A fan hangs under this part, which bridges four plastic towers in a roof unit. Datum: the fan's axis and the plane of the tower tops; mm.

- Towers: at (±127, ±52), for 4.2 mm screws. The wheel must be centred on its inlet while they are driven.
- Fan: 1.42 kg, 41 to 43 Hz. Flange against the datum plane, four M4 threads, 5 deep, on a 58 circle at 45°; spigot 27 x 2 high; lead outlet 12 diameter at (34, 0).
- Leads run above the part towards +x, then down to terminals at (127, 97), 55.5 below. They must stay clear of the 220 wheel underneath.
- Pressed-in M4 earth studs at (85, -28) and (-42, 0).
- Room: 143 either way along x; a sheet hood lies 11.8 above. Pushed with 200 N in its middle, the hood must find support here.
- Damp air, -10 to +55 °C. 4,000 a year.

Stiffness decides the section. A flat strip 130 x 1.52 mm has I = 38 mm⁴, and over the 254 mm span the fan would bounce at about 20 Hz, below its running speed. Two upturned flanges, 10 mm high overall, bring I to about 760 mm⁴ and the frequency to about 90 Hz, ignoring holes and the towers' own give. They end 1.8 mm under the hood, which lands on them when pressed.

Galvanised sheet, laser-cut and folded twice, needs no mould or paint, and bare zinc gives the earth studs contact.

- Length 278 mm leaves 4 mm free at each end.
- The tower holes are 4.8 mm, 0.3 mm clear all round the screws, for centring the wheel. Their edges stay 7.5 mm from the bends.
- A 27.5 mm hole locates the fan's spigot.
- Two slots and a 4.5 mm hole take cable ties. A 14 mm hole at (127, 0) takes a grommet where the leads go down.

The part in CadQuery (millimetres):

```python
"""Carrier."""

from math import cos, radians
import cadquery as cq

TOWER_X = 127
TOWER_Y = 52
MOTOR_PCD = 58
MOTOR_SPIGOT_D = 27
OUTLET_X = 34
OUTLET_D = 12
CARRIER_L, CARRIER_W, CARRIER_H, CARRIER_TIP_R = 278, 130, 10, 2
CARRIER_T = CARRIER_R = 1.52
M4_CLEAR = 4.5
TIE_X, TIE_PITCH, TIE_SLOT = 85, 9, (7, 3)
GROMMET, GROMMET_HOLE, END_TIE = (TOWER_X, 0), 14, (CARRIER_L / 2 - 8, 38)
EARTH_STUD, TAB_STUD = (TIE_X, -28), (-42, 0)


def grid(dx, dy, nx=2, ny=2):
    return [((i - (nx - 1) / 2) * dx, (j - (ny - 1) / 2) * dy) for i in range(nx) for j in range(ny)]


TOWERS = grid(2 * TOWER_X, 2 * TOWER_Y)
MOTOR_HOLES = grid(*[MOTOR_PCD * cos(radians(45))] * 2)
TIE_SLOTS = [(TIE_X, side * TIE_PITCH / 2) for side in (-1, 1)]
STUDS = [EARTH_STUD, TAB_STUD]
CARRIER_HOLES = {"motor screws": (MOTOR_HOLES, M4_CLEAR), "tower screws": (TOWERS, 4.8), "earth studs": (STUDS, 4),
                 "motor spigot": ([(0, 0)], MOTOR_SPIGOT_D + 0.5), "lead outlet": ([(OUTLET_X, 0)], OUTLET_D + 2),
                 "grommet": ([GROMMET], GROMMET_HOLE), "cable tie": ([END_TIE], 4.5)}

channel = (
    cq.Workplane("XY")
    .box(CARRIER_L, CARRIER_W - 2 * CARRIER_T, 2 * CARRIER_H, centered=(True, True, False))
    .edges("|X").fillet(CARRIER_R)
    .translate((0, 0, CARRIER_T))
)
carrier = (
    cq.Workplane("XY")
    .box(CARRIER_L, CARRIER_W, CARRIER_H, centered=(True, True, False))
    .edges("|X and <Z").fillet(CARRIER_R + CARRIER_T)
    .cut(channel)
    .edges("|Y and >Z").fillet(CARRIER_TIP_R)
)
for places, d in CARRIER_HOLES.values():
    carrier = carrier.cut(cq.Workplane("XY").pushPoints(places).circle(d / 2).extrude(CARRIER_T))
carrier = carrier.cut(cq.Workplane("XY").pushPoints(TIE_SLOTS).slot2D(*TIE_SLOT).extrude(CARRIER_T))

result = carrier
```
